Two of a mini quadcopter's four rotors turn clockwise, seen from above. This is their propeller. Heights are from the motor's top face, in mm.
- Lift: 0.22 N in hover at about 16,500 rpm, on less than 1.6 mN·m. Top speed is 23,000 rpm, and the motor's peak torque is 4 mN·m.
- Shaft: 1.0 diameter, tip at 5.5. A bearing boss on the motor, 2.8 in diameter, stands 0.5 high.
- Round the shaft a fixed ring of 4 bore reaches up to 1.2.
- The drone's body stands 37 from the axis.
- Owners pull off a broken propeller at home, yet it must never slip or fly off.
- 200,000 a year.

A larger disc needs less power, so the blades take the room there is: 66 mm across, 4 mm clear of the body. Ideal hover power is then 0.22^1.5 / √(2 × 1.2 × 0.00342) = 1.1 W. The chord peaks at 8.4 mm, and the pitch is about 34 mm over the outer half.

PA6 is tough in thin blades. They are 0.7 to 0.8 mm thick over the outer half, with a 0.25 mm trailing edge. At 23,000 rpm the spin alone stresses the root by about 1130 × 2409² × 0.033² / 2 = 3.6 MPa, which is low. Injection moulding from a gate in the cap's centre fills both blades alike; a dimple hides its mark.

The bore is 0.95 mm and grips over 2.7 mm only, behind a 1.04 mm guide. I estimate 50 N to pull it off. The same grip holds 50 × 0.5 = 25 mN·m. A 3 mm neck enters the ring and stays 0.5 mm off the boss.

CAD program (CadQuery, mm):

```python
"""Propeller CW. z = 0 is the blades' middle, 4.2 mm above the motor's top face; MOTOR_Z, MOTOR_TOP and BLADE_Z are heights above the floor that the drone stands on."""

import math
import cadquery as cq

MOTOR_L = 20
MOTOR_Z = 5.7
SHAFT_L = 5.5
MOTOR_TOP = MOTOR_Z + MOTOR_L
BLADE_Z, HUB_TOP, HUB_D, HUB_UNDER, NECK_D, NECK_UNDER = 29.9, 2.5, 4.8, 1.6, 3, 3.2
PROP_BORE, PROP_GRIP, PROP_GUIDE = 0.95, 2.7, 1.04      # only the bore's end grips, so about 50 N pull it off
PROP_FLOOR = MOTOR_TOP + SHAFT_L - BLADE_Z      # the shaft's tip stops here, so the neck stays 0.5 off the motor
BLADE = [(1.2, 3.9, 1.2, 1.4), (3, 5, 1.8, 1.3), (5, 6.2, 2.4, 1.1), (7.5, 7.3, 2.8, 1), (10.5, 8.1, 3, 0.9), (14, 8.4, 2.9, 0.8), (18, 8.2, 2.5, 0.8), (22, 7.7, 1.9, 0.8),
         (26, 6.8, 1.4, 0.7), (29, 5.9, 1.1, 0.7), (31, 5.2, 0.9, 0.7), (32.1, 4.6, 0.8, 0.7), (32.7, 4, 0.7, 0.7), (33, 3, 0.5, 0.7)]      # radius, chord, rise, thickness: about 34 mm pitch over the outer half
CAMBER, TRAILING_EDGE = 0.05, 0.25
AEROFOIL = [(0.03, 0.5), (0.12, 0.85), (0.3, 1), (0.55, 0.95), (0.75, 0.8), (0.9, 0.6)]      # share of the chord, share of the thickness


def camber_line(station, hand, s):
    """The point of a blade's mean line at the share s of its chord, from the leading edge."""
    radius, chord, rise, _ = station
    return cq.Vector(radius, hand * chord * (0.5 - s), rise * (0.5 - s) + CAMBER * chord * (4 * s * (1 - s) - 0.5))


def aerofoil(station, hand):
    """Round in front, thickest at a third of the chord, and fine at the trailing edge."""
    halves = [(s, share * station[3] / 2) for s, share in AEROFOIL] + [(1, TRAILING_EDGE / 2)]
    rows = [(s, -half) for s, half in halves[::-1]] + [(0, 0)] + halves
    points = [camber_line(station, hand, s) + cq.Vector(0, 0, half) for s, half in rows]
    parameters = [math.copysign(math.sqrt(s), half) for s, half in rows]
    return cq.Wire.assembleEdges([cq.Edge.makeSpline(points, parameters=parameters), cq.Edge.makeLine(points[-1], points[0])])


def propeller(hand):
    """hand 1 lifts when it turns anticlockwise, seen from above."""
    blade = cq.Solid.makeLoft([aerofoil(station, hand) for station in BLADE])
    hub = (
        cq.Workplane("XZ")
        .moveTo(PROP_GUIDE / 2 + 0.25, -NECK_UNDER)
        .lineTo(NECK_D / 2 - 0.1, -NECK_UNDER)
        .lineTo(NECK_D / 2, -HUB_UNDER)
        .lineTo(HUB_D / 2, -HUB_UNDER)
        .lineTo(HUB_D / 2, HUB_TOP - 1.7)
        .tangentArcPoint((HUB_D / 2 - 1.7, HUB_TOP), relative=False)
        .lineTo(0.65, HUB_TOP)
        .lineTo(0.55, HUB_TOP - 0.3)       # the gate's dimple in the cap
        .lineTo(0, HUB_TOP - 0.3)
        .lineTo(0, PROP_FLOOR)
        .lineTo(PROP_BORE / 2, PROP_FLOOR)
        .lineTo(PROP_BORE / 2, PROP_FLOOR - PROP_GRIP)
        .lineTo(PROP_GUIDE / 2, PROP_FLOOR - PROP_GRIP)
        .lineTo(PROP_GUIDE / 2, -NECK_UNDER + 0.3)
        .close()       # lead-in
        .revolve(360, (0, 0, 0), (0, 1, 0))
    )
    return hub.union(blade).union(blade.rotate(cq.Vector(0, 0, 0), cq.Vector(0, 0, 1), 180))


result = propeller(-1)
```
